The feed pipe inside a pool cleaner is moulded in ABS with an open end, where the mould's long core is drawn out. Something must close that end for good.

- Pipe: 24 mm outside. The bore is 19.5 mm at the mouth and narrows by 0.5° a side.
- The closure may reach no more than 18 mm into the bore, where a side port begins.
- Water pressure: 0.3 bar in normal use, up to 0.5 bar.
- No leak that robs the jets fed by the pipe; it never has to open again.
- Chlorinated water, inside the housing, away from the sun.
- 60,000 a year, for a cheap product.

Since the pipe never opens again, a thread or O-ring would be wasted. I mould the plug in ABS like the pipe, so that solvent cement welds the two.

At 0.5 bar the water pushes with only 0.05 N/mm² × 299 mm² = 15 N. A spigot 5 mm long offers about 280 mm² of joint, which makes the shear stress 0.05 MPa. The spigot is 19.4 mm across and tapers slightly with the bore, leaving about 0.05 mm all round for the cement. Its tip is chamfered so that it enters without scraping the film off.

A 2 mm disc, as wide as the pipe, stops the plug at the right depth. The spigot is a hollow ring with a wall of about 1.8 mm, close to the disc's thickness; a solid one would shrink away from the bore. The mould parts at the disc's inner face.

The model, in OpenSCAD:

```openscad
// Pipe plug.

$fn = 96;

PIPE_D = 24;
PIPE_BORE = 19.5;

// A ring or hub about z through the (radius, z) corners.
module turned(points) {
    rotate_extrude()
        polygon(points);
}

module pipe_plug() {
    r = PIPE_BORE / 2 - 0.04;
    turned([
        [0, -2],
        [PIPE_D / 2, -2],
        [PIPE_D / 2, 0],
        [r, 0],
        [r - 0.05, 4.6],
        [r - 0.45, 5],
        [r - 1.8, 5],
        [r - 1.9, 0],
        [0, 0]
    ]);
}

pipe_plug();
```
